- Trims one end of a laser line at the lamp's front plate. Two identical pieces, the second turned half round about the beam's centre, must together block the beam.
- Datum: centre of the beam slot, which is 26 mm long (x) and 6.5 mm high (y).
- Each piece is held by two M3 thumb screws at x = ±10, y = 12.5. They have a 6 mm shoulder that clamps it to the plate.
- It slides along x by hand, from clear of the slot to the centre, with a stop at both ends.
- Fixed screws with washers begin 33.6 mm to each side.
- It may absorb up to 1 W of laser light, outdoors.
- Yearly need: 4,000.

The screws sit above the beam and the mask must sit in front of it, which makes an L: a 7 mm bar for guiding and a 15 mm wide leg for masking. It is 1.2 mm 5052-H32 aluminium, laser cut, tumbled and anodised black; the metal spreads the heat of the blocked light.

Two guide slots, 18 mm long and 3.3 mm wide, run on the screw shanks, with 2 mm of metal between them. Two shanks keep the piece from turning, and the slot ends stop it after 7.5 mm each way. The leg's inner edge then travels from 14.5 mm, clear of the slot's end at 13 mm, to the centre, where it meets the other shutter. The leg reaches 5 mm past the beam's centre line, covering the full slot height.

The slots let each leg go 0.5 mm past the centre, so that the legs always meet first. Slots of 17 mm would stop both legs just as they touch, with nothing to spare. If cutting or screw positions then cost 0.1 mm, a slit would stay open at the centre and pass some 4 mW of the 1 W, taking the light as even over the 26 mm slot.

Overall length is 44 mm. Slid fully out, the piece ends at 29.5 mm, clear of the washers at 33.6 mm.

The model, in OpenSCAD:

```openscad
// Shutter.

$fn = 96;

SHUTTER = 1.2;
SHUTTER_L = 44;
BAR_W = 7;
LEG_W = 15;
LEG_OVER = 5;
THUMB_X = 10;
THUMB_Y = 12.5;
SLIDE = SHUTTER_L / 2 - LEG_W + 0.5;  // each way; slid inward, the legs meet 0.5 before the slots end, and stop the beam

end = SHUTTER_L / 2;
top = THUMB_Y + BAR_W / 2;
low = THUMB_Y - BAR_W / 2;

corner_r = 0.6;
eps = 0.01;

// Rounds outer and inner corners alike.
module rounded(r) {
    offset(r = r) offset(r = -2 * r) offset(delta = r) children();
}

module slot(length, d) {
    hull()
        for (x = [-1, 1] * (length - d) / 2)
            translate([x, 0]) circle(d = d);
}

difference() {
    linear_extrude(SHUTTER)
        rounded(corner_r)
            polygon([
                [-end, -LEG_OVER],
                [LEG_W - end, -LEG_OVER],
                [LEG_W - end, low],
                [end, low],
                [end, top],
                [-end, top]
            ]);

    // guide slots
    for (x = [THUMB_X, -THUMB_X])
        translate([x, THUMB_Y, -eps])
            linear_extrude(SHUTTER + 2 * eps)
                slot(2 * SLIDE + 3, 3.3);
}
```
